- Window in each of two sliding door leaves of a wash chamber. The operator watches the spinning load through it.
- Datum: the middle of the opening.
- The leaf's front sheet and back plate both have an opening of 175 × 954 mm with 5 mm corners. Their inner faces are 15 mm apart.
- A flat rubber gasket, 2 mm thick, lies on each side of the window and should be squeezed by about a quarter.
- Inside the leaf there is room of 222 × 1,166 mm about the datum, between screw posts and cross bars.
- The inner face gets water spray with surfactant at 60 °C; the steel round it warms from 20 to 60 °C too.
- Load: the chamber runs an estimated 50 Pa under the room, which is 50 × 0.175 × 0.954 = 8 N. People may knock against it.
- It must not shatter over a cleanroom floor.
- 60 a year.

Polycarbonate is transparent, takes a knock without splintering and keeps its shape at 60 °C, so I rout the pane from flat sheet of that.

The thickness follows from the leaf. With 15 mm between the steel faces, a 12 mm pane leaves 1.5 mm for each 2 mm gasket, which is the squeeze of a quarter. No spacers are needed, and the pane is far stiffer than 8 N requires.

The pane is 203 × 982 mm, so it laps 14 mm behind the steel on every side. That gives the gaskets a full seat and allows for heat. Over 40 K the pane grows more than the steel by 982 × (65 − 16) × 10⁻⁶ × 40 = 1.9 mm, or 1 mm at each end.

For the same reason it has no screw holes. It is held only between the gaskets and can slide, where screws would hold it fast and start cracks. At the sides 9 mm stay free before the screw posts.

The part in CadQuery (millimetres):

```python
"""Pane. The origin is the middle of the leaf, on one face of the pane; the middle of the opening is at x = -12.5, y = 0."""

import cadquery as cq

LEAF_W = 373
LEAF_GAP = 2
LEAF_U = LEAF_GAP + LEAF_W / 2
WINDOW, WINDOW_U, WINDOW_R = (175, 954), 176, 5
PANE_LAP, PANE_T = 14, 12

result = (
    cq.Workplane("XY")
    .center(WINDOW_U - LEAF_U, 0)
    .rect(WINDOW[0] + 2 * PANE_LAP, WINDOW[1] + 2 * PANE_LAP)
    .extrude(PANE_T)
    .edges("|Z")
    .fillet(WINDOW_R)
)
```
